Design the hand lever of a draw latch that pulls shut the gasketed door of an outdoor solar combiner box, in rain at up to 40 °C; 3,000 a year. Measured from the pivot toward the handle and out from the wall, it swings 80 degrees on a 3 mm pin at (0, 7.2) in two ears, 16 mm across and 12.5 high; carries the hood's 3 mm rivet at (9, 7.5), inside cheeks 21.5 apart at the pivot and a roof whose edge, at (−2.8, 15), swings about the rivet; and seats at (19, 18.5) a 12 mm lock barrel with 10.6 mm flats, whose nut, 15 by 2.5, must pass a tab at 25 to 27, 18 wide and 14 high. A base plate 1.5 thick stops it both ways, the hood pulls with 250 N from a hook at (−22, 1.1), and fingers may pull the locked handle outward with 100 N.

The neck of this lever straddles the ears inside the hood. Such a hollow form would take several folded pieces, so I die-cast it in zinc and paint it. It is open toward the wall, with 2 mm side walls and 1 degree of draft.

The neck is 21 mm wide outside and 17 inside, between ears and cheeks. The handle widens to 26 mm, because the 18 mm tab would not enter the neck's room. The lock's nut is sunk into the underside and ends 14.4 mm from the wall, 0.4 above the tab. Flats in the lock's hole stop it turning.

Shut, the walls rest on the base with the 9 mm crank 13 to 14 degrees past dead centre, so the hood's pull holds the lever down. Raised, a beak lands flat on the base. Pin holes are drilled, and countersunk at the pivot so that the pin clears the cheeks. A 4.5 mm lip leaves 14.5 mm for a finger.

The model, in build123d:

```python
"""Latch lever, shut: x across, y from the pivot away from the handle (the brief measures the other way), z out from the wall."""

from math import radians, tan
from build123d import *

THICK_SHEET = 1.5
LATCH_W = 26
LATCH_H = 17
CAST_WALL = 2
DRAFT = 1
SLOPE = tan(radians(DRAFT))
PIN_HOLE = 3.1
PIN_SINK = 4.5
RIVET_AT = (-9, 7.5)
PIVOT_AT, LEVER_SWING = (0, 7.2), 80  # shut, the rivet lies 13 degrees past dead centre
LEVER_END, FINGER_LIP = -34.5, 4.5
LEVER_NECK, LEVER_NOSE_R, LEVER_FLOOR, BEAK_Y = 21, 13.6, LATCH_H - 2.5, 7.6
CHEEK_R = 5.5
LOCK_Y = -19
LOCK_FACE = 16.5
LOCK_BOSS_H = 18.5
LOCK_D = 12
LOCK_FLATS = 10.6
RING_D, RING_H, RING_SEAT = 15, 2.5, 16.9
UP = (Align.CENTER, Align.CENTER, Align.MIN)
DOWN = (Align.CENTER, Align.CENTER, Align.MAX)


def swung(point, pivot, angle):
    """The point of a lever that comes to lie at the given one when it has swung by the angle."""
    place = Vector(pivot) + (Vector(point) - Vector(pivot)).rotate(Axis.Z, -angle)
    return place.X, place.Y


def on_base(y):
    """The point of the raised lever that lies on the base at y."""
    return swung((y, THICK_SHEET), PIVOT_AT, -LEVER_SWING)


def lever_outside():
    rise = LATCH_H - THICK_SHEET
    with BuildPart() as grip:
        for z, shoulder, lean in ((THICK_SHEET, RIVET_AT[0] - CHEEK_R - 0.5, 0), (LATCH_H, LOCK_Y, rise * SLOPE)):
            with BuildSketch(Plane.XY.offset(z)):
                with BuildLine():
                    x, end = LATCH_W / 2 - lean, LEVER_END + lean
                    sides = Polyline((x, end + 2), (x, shoulder), (-x, shoulder), (-x, end + 2))
                    ThreePointArc(sides @ 1, (0, end), sides @ 0)
                make_face()
        loft(ruled=True)
        fillet(grip.edges().filter_by(lambda e: e.center().Z > THICK_SHEET + 1 and e.center().Y < LOCK_Y - 1), 1.5)
    with BuildPart() as lever:
        with BuildSketch(Plane.XY.offset(THICK_SHEET)):
            Rectangle(LEVER_NECK, -2 * LOCK_Y + 4)
        extrude(amount=rise, taper=DRAFT)
        with BuildSketch(Plane.YZ):  # the nose is round about the rivet, so that the hood's edge clears it, and ends in a beak
            with BuildLine():
                nose, beak = CenterArc(RIVET_AT, LEVER_NOSE_R, 29, 61), on_base(BEAK_Y)
                Polyline(nose @ 1, (LEVER_END, LATCH_H), (LEVER_END, 0), (beak[0] + 0.4, 0), beak, nose @ 0)
            make_face()
        extrude(amount=LATCH_W, both=True, mode=Mode.INTERSECT)
        add(grip.part)
        fillet(lever.edges(Select.NEW).filter_by(lambda e: THICK_SHEET + 1 < e.center().Z < LATCH_H - 1), 0.4)
        with Locations((0, LOCK_Y, LATCH_H)):
            Cone(LOCK_FACE / 2 + 1.5, LOCK_FACE / 2 + 0.5, LOCK_BOSS_H - LATCH_H, align=UP)
    return lever.part


def lever_casting():
    with BuildPart() as room:
        with BuildSketch(Plane.XY.offset(THICK_SHEET)):
            Rectangle(LEVER_NECK - 2 * CAST_WALL, -3 * LEVER_END)
        extrude(amount=LEVER_FLOOR - THICK_SHEET, taper=DRAFT)
        with BuildSketch(Plane.XY.offset(THICK_SHEET)):
            with Locations((0, LOCK_Y - CAST_WALL)):
                Rectangle(LATCH_W - 2 * CAST_WALL, -LEVER_END, align=(Align.CENTER, Align.MAX))
        extrude(amount=LEVER_FLOOR - THICK_SHEET, taper=DRAFT)
        with BuildSketch(Plane.YZ):  # the beak's underside clears the ears
            Polygon((-8, LEVER_FLOOR), (8, 11.6), (8, 0), (-2 * LEVER_END, 0), (-2 * LEVER_END, LEVER_FLOOR), align=None)
        extrude(amount=LATCH_W, both=True, mode=Mode.SUBTRACT)
        fillet(room.edges().filter_by_position(Axis.Z, THICK_SHEET + 1, LATCH_H), 0.6)
        with Locations((0, LOCK_Y, RING_SEAT)):  # the lock's ring is sunk, to pass the base's tab
            Cone(RING_D / 2 + 0.4, RING_D / 2 + 0.2, RING_H + 1, align=DOWN)
    with BuildPart() as lever:
        add(lever_outside())
        add(room.part, mode=Mode.SUBTRACT)
        with BuildSketch(Plane.YZ):
            Polygon((LEVER_END - 1, 0), (LEVER_END + FINGER_LIP + 0.5, 0), (LEVER_END + FINGER_LIP, LEVER_FLOOR), (LEVER_END - 1, LEVER_FLOOR), align=None)  # room for a finger
            Polygon((-4, 0), (8, 0), on_base(BEAK_Y + 1), on_base(-2), (1.5, 1.8), align=None)  # the heel clears the wall, and the beak stops flat on the base
        extrude(amount=LATCH_W, both=True, mode=Mode.SUBTRACT)
        with BuildSketch(Plane.XY.offset(LOCK_BOSS_H)):  # two flats keep the lock from turning
            with Locations((0, LOCK_Y)):
                add(double_d(LOCK_D + 0.2, LOCK_FLATS + 0.2), rotation=90)
        extrude(amount=LEVER_FLOOR - LOCK_BOSS_H, taper=-2 * DRAFT, mode=Mode.SUBTRACT)
    return lever.part


def double_d(d, flats):
    with BuildSketch() as section:
        Circle(d / 2)
        Rectangle(flats, d, mode=Mode.INTERSECT)
    return section.sketch


with BuildPart() as lever:
    add(lever_casting())
    with Locations((0, *RIVET_AT)):
        Cylinder(PIN_HOLE / 2, LATCH_W, rotation=(0, 90, 0), mode=Mode.SUBTRACT)
    with Locations(*[Pos(s * LEVER_NECK / 2, *PIVOT_AT) * Rot(0, s * 90, 0) for s in (-1, 1)]):
        CounterSinkHole(PIN_HOLE / 2, PIN_SINK / 2, LEVER_NECK / 2, 90)

result = lever.part
```
